A robot vacuum's dust bin needs a cover that the owner opens by hand to empty it. Take the centre of the bin's rear arc as origin, with y rearward and the rim at z = 0. The bin is 130 mm wide, with an 80.5 mm arc, a front flat at y = −68 and 1.5 mm walls. It stands in a round well of the robot, 81 mm in radius about the same centre. On each side, at y = −16, an open shaft 11.2 mm long runs 12 mm down, from x = 65 to 67.9 at the top and to 67.7 at its lower edge. A 2 mm filter frame stands across the bin at y = 13 and ends at the rim; its upper corners are cut back to x = ±61.8, down to 3.15 mm below the rim, to let the cover dip in. The robot's lid presses on the cover 1.5 mm above the rim, and suction pulls it down with up to 400 Pa. Dirt should be visible from above. Yearly need: 200,000.

Suction on about 17,000 mm² gives 7 N, which presses the cover onto the rim, so the catches only have to hold it during handling. We mould it in clear ABS, so the dirt shows.

The plate is 1.5 mm thick to meet the lid. A 1.2 mm rim dips 3 mm into the bin with 0.25 mm of play, and two ribs with a 2.15 mm gap hold the filter's upper edge.

Each side has a spring arm 10 mm wide and 1.2 mm thick that hangs in the shaft. Its barb catches 0.75 mm under the lower edge. Bending it clear strains the root by 1.5 × 1.2 × 0.75 / 12.75² = 0.8%, which is easy for ABS. The barb's shoulder slopes at 45°, so a pull on the thumb tab releases it.

The model, in CadQuery:

```python
"""Bin cover, placed as in the robot: the centre of the bin's rear arc is at y = 8, and the bin's rim at z = 66.5."""

import math

import cadquery as cq

RIB = 1.2
DRAFT = 1
WELL_Y = 8
WELL_R = 81
WELL_FRONT = -60.5
BARB, BARB_GAP = 1.05, 0.3  # how far a barb and its ledge stand off the root of a spring arm
BIN_GAP, BIN_W, BIN_TOP, BIN_WALL, PLUG_H = 0.5, 130, 66.5, 1.5, 3
HOOK_Y, HOOK_W, HOOK_X, HOOK_Z, THUMB_Y = -8, 10, BIN_W / 2 + 2.4, BIN_TOP - 12, 34  # the cover's two catches and its tab
FILTER_Y = 21
FILTER_T = 2


def catch_section(face, top, ledge):
    """A spring arm that hangs from top, with a barb under the ledge: a shallow lead-in below, a 45 degree shoulder above, so that a finger pulls it open."""
    neck, tip = BARB_GAP / 2, ledge - 3.3
    return [(face - RIB, top), (face, top), (face + neck, ledge + BARB_GAP - neck), (face + BARB, ledge + BARB_GAP - BARB), (face + neck, tip), (face - RIB + neck, tip)]


FILTER_W = BIN_W - 2 * BIN_WALL - 0.3
FILTER_GROOVE = FILTER_T + RIB + 0.35  # between the middles of its two ribs


def bin_outline(inset=0):
    """A circle with a flat at the front. Flat sides leave room for the fingers in the round well."""
    gap = BIN_GAP + inset
    r = WELL_R - gap
    x = BIN_W / 2 - inset
    front = WELL_FRONT + gap - WELL_Y
    side_y = math.sqrt(r**2 - x**2)
    front_x = math.sqrt(r**2 - front**2)
    angle = (math.atan2(front, front_x) + math.atan2(-side_y, x)) / 2
    mid_x, mid_y = r * math.cos(angle), r * math.sin(angle)
    wire = (
        cq.Workplane("XY", origin=(0, WELL_Y, 0))
        .moveTo(front_x, front)
        .threePointArc((mid_x, mid_y), (x, -side_y))
        .lineTo(x, side_y)
        .threePointArc((0, r), (-x, side_y))
        .lineTo(-x, -side_y)
        .threePointArc((-mid_x, mid_y), (-front_x, front))
        .close()
        .val()
    )
    return cq.Sketch().face(wire).vertices().fillet(10 - gap).reset()


arm = (
    cq.Workplane("XZ", origin=(0, HOOK_Y, 0))
    .polyline(catch_section(HOOK_X, BIN_TOP, HOOK_Z))
    .close()
    .extrude(HOOK_W / 2, both=True)
)

rim = cq.Workplane("XY", origin=(0, 0, BIN_TOP))
cover = rim.placeSketch(bin_outline()).extrude(BIN_WALL)

# dips into the bin
plug = rim.placeSketch(bin_outline(BIN_WALL + 0.25)).extrude(-PLUG_H, taper=DRAFT)
hollow = (
    cq.Workplane("XY", origin=(0, 0, BIN_TOP - PLUG_H))
    .placeSketch(bin_outline(BIN_WALL + RIB + 0.25))
    .extrude(PLUG_H, taper=DRAFT)
)
cover = cover.union(plug).cut(hollow)

# groove for the filter's upper edge
groove = (
    cq.Workplane("XY", origin=(0, FILTER_Y, BIN_TOP))
    .rarray(1, FILTER_GROOVE, 1, 2)
    .rect(FILTER_W - RIB, RIB + 0.2)
    .extrude(-RIB)
)

# thumb tab
thumb = (
    cq.Workplane("XY", origin=(BIN_W / 2, THUMB_Y, BIN_TOP))
    .box(10, 16, BIN_WALL, centered=(True, True, False))
    .edges("|Z")
    .fillet(3)
)

catch_plate = cq.Workplane("XY", origin=(0, HOOK_Y, BIN_TOP)).box(
    2 * HOOK_X, HOOK_W, BIN_WALL, centered=(True, True, False)
)

cover = (
    cover.union(groove)
    .union(thumb)
    .union(catch_plate)
    .union(arm)
    .union(arm.mirror("YZ"))
)

result = cover
```
